To drop a 12 kg brushcutter from a harness, the wearer pulls down a tab of 15 × 1.5 mm webbing with under 70 N, and this lever lets go of the ring it has been holding from below; it must stay shut by itself, carry 600 N at proof load, and stand 386 N along its axle on one side when the tool swings. It turns by 90° on a 4 mm pin between two cheeks 22.4 mm apart inside, in front of a wall 20.5 mm behind the axle, round a coil spring 12.1 mm across and 18 mm long that lifts the tab's end with 162 N mm. Stops on the cheeks, which measure 25.4 mm across their outsides, catch its handle 11 to 16 mm out along it: 10° above level when shut, and 80° below when open. The ring's straight bar, of 4 mm wire, sits in notches of the cheeks, 5.2 mm wide, open downward and centred 2 mm behind the axle, with their roofs 6 mm below it; grit and rain are normal, and 8,000 are needed a year.

Staying shut is solved by the seat: two fingers hold the bar on a 12 mm radius centred 2 mm behind the axle, in line with the notches, so 118 N turns the lever shut with 236 N mm. The tab pulls at 22 mm. At a friction of 0.2 that needs (118 × (2 + 0.2 × 12) + 162) / 22 = 31 N, before friction in notch and axle.

The lever is a U of 1.5 mm sheet, 21.4 mm wide, which leaves 0.5 mm to each cheek. Its bridge lies 8 mm above the axle and clears the spring. The handle widens to 29 mm, with a 17 × 5 mm slot for the tab.

The sideways 386 N bends one finger across its thin sheet. So the necks are about 10 mm wide, the throat has a 2.5 mm radius, and the bridge reaches back over them. I estimate 700 to 900 MPa there, to be tested. That calls for 420 stainless, hardened after a progressive die has cut and bent it, then tumbled to remove sharp edges.

The model, in build123d:

```python
"""Release lever, about its axle, which is x; y is up, and z outward to the tab. It is drawn with its handle level: shut, it stands turned up about the axle by LEVER_SHUT degrees."""

import math
from build123d import *

RED_STRAP = 15
SLOT_PLAY = 2  # a slot is so much wider than its webbing
RIVET_HOLE = 4.2
PIN_HOLE = 4.2
STEEL, BEND = 1.5, 2.5  # thickness and inner bend radius of the sheet
LEVER_WIDTH = 21.4
OVER_CENTRE = 2  # notch and seat are centred so far behind the axle: the tool's weight presses the lever shut, and opening it lifts the tool by 1.5 mm
LEVER_SHUT = 10
BRIDGE, BRIDGE_START, BRIDGE_END = 8, -14, 8  # the bridge's inside above the axle, and its ends along the handle; it reaches back over the fingers' necks
HANDLE_START, HANDLE_END, HANDLE_WIDTH, HANDLE_BAR, HANDLE_SLOT = 11, 26, 29, 4, 5
FINGER_SEAT, FINGER_BACK, FINGER_TIP, FINGER_ROOT, FINGER_HEEL = 12, 17, -64, -102, -154  # radii and angles about the seat's centre; the ring is free after 45 degrees
THROAT = 2.5  # radius behind the ring. When the tool swings, the ring's side bears on one finger, so the throat is short and the neck broad


def rim(corners, inset=0, half=False):
    """The lines and arcs round corners (x, y, radius), drawn in by inset. half: the last side is a middle line."""
    points = [Vector(*corner[:2]) for corner in corners]
    way = math.copysign(1, sum(a.cross(b).Z for a, b in zip(points, points[1:] + points[:1])))
    sides = [(b - a).normalized() for a, b in zip(points, points[1:] + points[:1])]
    inward = [Vector(-side.Y, side.X) * way for side in sides]
    turns = []
    for k, (point, corner) in enumerate(zip(points, corners)):
        turn = math.atan2(sides[k - 1].cross(sides[k]).Z, sides[k - 1].dot(sides[k]))
        if half and k in (0, len(points) - 1):
            point += inward[k - 1 if k else 0] * inset
        else:
            point += (inward[k - 1] + inward[k]) * (inset / (1 + math.cos(turn)))
        radius = max(corner[2] - inset * way * math.copysign(1, turn), 0) if len(corner) > 2 else 0
        reach = radius * math.tan(abs(turn) / 2)
        turns.append((point - sides[k - 1] * reach, point + sides[k] * reach))
    edges = []
    for k, (start, end) in enumerate(turns):
        if (end - start).length > 1e-6:
            edges.append(Edge.make_tangent_arc(start, sides[k - 1], end))
        edges.append(Edge.make_line(end, turns[(k + 1) % len(turns)][0]))
    return edges


def pattern(corners, inset=0, half=False, holes=(), hole=RIVET_HOLE):
    """A flat face inside corners, with round holes."""
    face = Face(Wire(rim(corners, inset, half)), [Pos(*at) * Wire.make_circle(hole / 2) for at in holes])
    return face if face.normal_at().Z > 0 else -face


def field(x0, x1, y0, y1, radius=1):
    """A rectangle with round corners."""
    return pattern([(x0, y0, radius), (x1, y0, radius), (x1, y1, radius), (x0, y1, radius)])


def polar(radius, angle):
    return radius * math.cos(math.radians(angle)), radius * math.sin(math.radians(angle))


def arc_corners(radius, start, end, first=1):
    """Three corners that give an arc about the origin between two angles, with a small round at each end. first: the radius of that at its start."""
    half = (end - start) / 2
    beyond = lambda angle, way, corner: (*polar(math.hypot(radius, corner + 0.5), angle + math.copysign(math.degrees(math.atan2(corner + 0.5, radius)), way)), corner)
    return [beyond(start, -half, first), (*polar(radius / math.cos(math.radians(half)), start + half), radius), beyond(end, half, 1)]


SEAT_CENTRE = polar(-OVER_CENTRE, -LEVER_SHUT)
FINGER = [(z + SEAT_CENTRE[0], y + SEAT_CENTRE[1], radius) for z, y, radius in arc_corners(FINGER_SEAT, FINGER_ROOT, FINGER_TIP, THROAT) + arc_corners(FINGER_BACK, FINGER_TIP, FINGER_HEEL)]
LEVER_SIDE = [(BRIDGE_END, BRIDGE + 2 * STEEL), (BRIDGE_END, 2, 3), (3.5, -5, 5), (-6, -5, THROAT), *FINGER, (BRIDGE_START, 4.5, 1), (BRIDGE_START, BRIDGE + 2 * STEEL)]
LEVER_HANDLE = [(-LEVER_WIDTH / 2 + STEEL + BEND, BRIDGE_END), (-LEVER_WIDTH / 2 + STEEL + BEND, HANDLE_START, 1), (-HANDLE_WIDTH / 2, HANDLE_START, 1), (-HANDLE_WIDTH / 2, HANDLE_END, 2)]
RED_SLOT = (-(RED_STRAP + SLOT_PLAY) / 2, (RED_STRAP + SLOT_PLAY) / 2, HANDLE_END - HANDLE_BAR - HANDLE_SLOT, HANDLE_END - HANDLE_BAR)


def channel_section(width, height):
    """A U of sheet steel that stands on its outside, its legs toward +y."""
    half = width / 2
    return pattern([(-half, height), (-half, 0, BEND + STEEL), (half, 0, BEND + STEEL), (half, height), (half - STEEL, height), (half - STEEL, STEEL, BEND), (STEEL - half, STEEL, BEND), (STEEL - half, height)])


def both_sides(corners):
    return corners + [(-x, *rest) for x, *rest in corners[::-1]]


with BuildPart() as lever:
    extrude(Pos(0, BRIDGE + STEEL) * Rot(0, 0, 180) * channel_section(LEVER_WIDTH, 60), 40, both=True)
    extrude(Plane.ZY * pattern(LEVER_SIDE), LEVER_WIDTH, both=True, mode=Mode.INTERSECT)
    extrude(Plane.XZ.offset(-BRIDGE) * pattern(both_sides(LEVER_HANDLE)), -STEEL)
    extrude(Plane.XZ.offset(-BRIDGE) * field(*RED_SLOT), -STEEL, mode=Mode.SUBTRACT)
    Cylinder(PIN_HOLE / 2, 2 * LEVER_WIDTH, rotation=(0, 90, 0), mode=Mode.SUBTRACT)

result = lever.part
```
